In the welded frame of a two-bay battery charging station, this short member closes the 112 mm between an outer post and an inner upright, both of 20 mm square steel tube with a 1.5 mm wall. Its centre lies 66 mm above the ground, and the floor plate's edge meets its inner face with the plate's top 76 mm up, so it bears half of an 11.2 kg battery, 55 N, and up to four times that in a pickup on farm tracks. The frame is painted as a whole and stands in rain and mud; we need 400 of these a year.

Four times 55 N at mid-span gives 220 x 0.112 / 4 = 6.2 N m. The frame's own 20 x 20 x 1.5 mm tube has a section modulus of about 640 mm³, so the stress is under 10 MPa. Much thinner stock would carry that.

I keep the frame's section all the same. Equal walls weld without burning through on one side, the rail's faces lie flush with the post and the upright, and the shop stocks one tube. Its top then comes at 76 mm, level with the floor plate, so no edge stands up there to hold water.

The ends are plain square saw cuts, 112 mm apart, with no holes. The welds close both ends, and the frame's powder coat covers the outside.

CAD program (CadQuery, mm):

```python
"""End rail."""

import cadquery as cq

SQUARE, SQUARE_WALL, SQUARE_EDGE = 20, 1.5, 1.5
STATION_W = 530
POST_X = (STATION_W - SQUARE) / 2
STIRRUP_X = 123


def square_tube(length):
    bore = SQUARE - 2 * SQUARE_WALL
    return (
        cq.Workplane("XY")
        .box(length, SQUARE, SQUARE)
        .edges("|X")
        .fillet(SQUARE_EDGE)
        .cut(cq.Workplane("XY").box(length, bore, bore))
    )


POST_IN = POST_X - SQUARE / 2
END_RAIL = POST_IN - STIRRUP_X - SQUARE / 2

result = square_tube(END_RAIL)
```
